Above the centre of a hexacopter, a small shelf carries the flight controller clear of the wiring. 500 a year. Datum: the craft's vertical axis; x to the side, y fore and aft, mm.

- It rests on four posts with M3 threads at x ±34, y ±15.5, all the same height, and is screwed down from above.
- The controller's case, 32 in x by 56 in y, is held by two tape strips 11 × 48 at x ±8.5.
- Two pegs under the case, 2.4 across at x 0, y ±22, set its heading. They reach 1.5 below the tape.
- Modules taller than the posts stand beside it from x ±41.5 outward. A mast's foot starts at y 45.
- Throttle leads bend down round its front edge.
- The load is only the controller, but its gyroscopes need a steady seat. Outdoors, dry.

A flat seat with a few holes is routed from sheet, here 1.5 mm phenolic laminate. That thickness just swallows the pegs, so nothing sticks out underneath where leads run.

The modules limit the width to 83 mm. At 80 mm there is 1.5 mm of air on each side, while the post holes at x ±34 keep 4.4 mm of material to the edge. Fore and aft it is 70 mm, which puts 7 mm in front of and behind the case.

The pegs' holes are 2.6 mm, with 0.2 mm of play over 44 mm between them, so the heading is set to a fraction of a degree before the tape sticks. The post holes are plain 3.2 mm clearance, as they set nothing finer.

The four corners are cut off by 10 mm and rounded. Two slots, 24 × 4 mm at x ±24, take a strap if one is wanted over the case.

CAD program (FreeCAD, mm):

```python
"""Deck."""

import FreeCAD as App
import Part
from FreeCAD import Vector

M3_CLEAR = 3.2
RIM_FILLET = 2
CLAMP_X = (34, 70, 97)
BOLT_Y = 15.5  # the posts stand at x ±CLAMP_X[0], y ±BOLT_Y
DECK_L, DECK_W, DECK_T, DECK_CORNER, DECK_SLOT = 80, 70, 1.5, 10, (24, 24, 4)  # strap slots: x, length, width
CASE_PEG_D = 2.4
CASE_PEG_Y = 22
CASE_PEG_PLAY = 0.2


def corners(x, y):
    return [(x, y), (-x, y), (-x, -y), (x, -y)]


def fourfold(quarter):
    """An outline from its first quarter, mirrored about both axes."""
    half = [*quarter, *((-x, y) for x, y in reversed(quarter))]
    return [*half, *((-x, -y) for x, y in half)]


def slot(x, length, width):
    """A round-ended slot along y, centred on (x, 0)."""
    r = width / 2
    y = length / 2 - r
    wire = Part.Wire([
        Part.LineSegment(Vector(x + r, -y, 0), Vector(x + r, y, 0)).toShape(),
        Part.Arc(Vector(x + r, y, 0), Vector(x, y + r, 0), Vector(x - r, y, 0)).toShape(),
        Part.LineSegment(Vector(x - r, y, 0), Vector(x - r, -y, 0)).toShape(),
        Part.Arc(Vector(x - r, -y, 0), Vector(x, -y - r, 0), Vector(x + r, -y, 0)).toShape(),
    ])
    return Part.Face(wire).extrude(Vector(0, 0, DECK_T))


CASE_PEGS = [(0, -CASE_PEG_Y), (0, CASE_PEG_Y)]

x, y = DECK_L / 2, DECK_W / 2
points = [Vector(px, py, 0) for px, py in fourfold([(x, y - DECK_CORNER), (x - DECK_CORNER, y)])]
deck = Part.Face(Part.makePolygon(points + points[:1])).extrude(Vector(0, 0, DECK_T))
deck = deck.makeFillet(RIM_FILLET, [e for e in deck.Edges if e.BoundBox.ZLength > DECK_T / 2])

cuts = [slot(sx, *DECK_SLOT[1:]) for sx in (-DECK_SLOT[0], DECK_SLOT[0])]
for px, py in corners(CLAMP_X[0], BOLT_Y):
    cuts.append(Part.makeCylinder(M3_CLEAR / 2, DECK_T, Vector(px, py, 0)))
for px, py in CASE_PEGS:
    cuts.append(Part.makeCylinder((CASE_PEG_D + CASE_PEG_PLAY) / 2, DECK_T, Vector(px, py, 0)))

result = deck.cut(cuts)
Part.show(result)
```
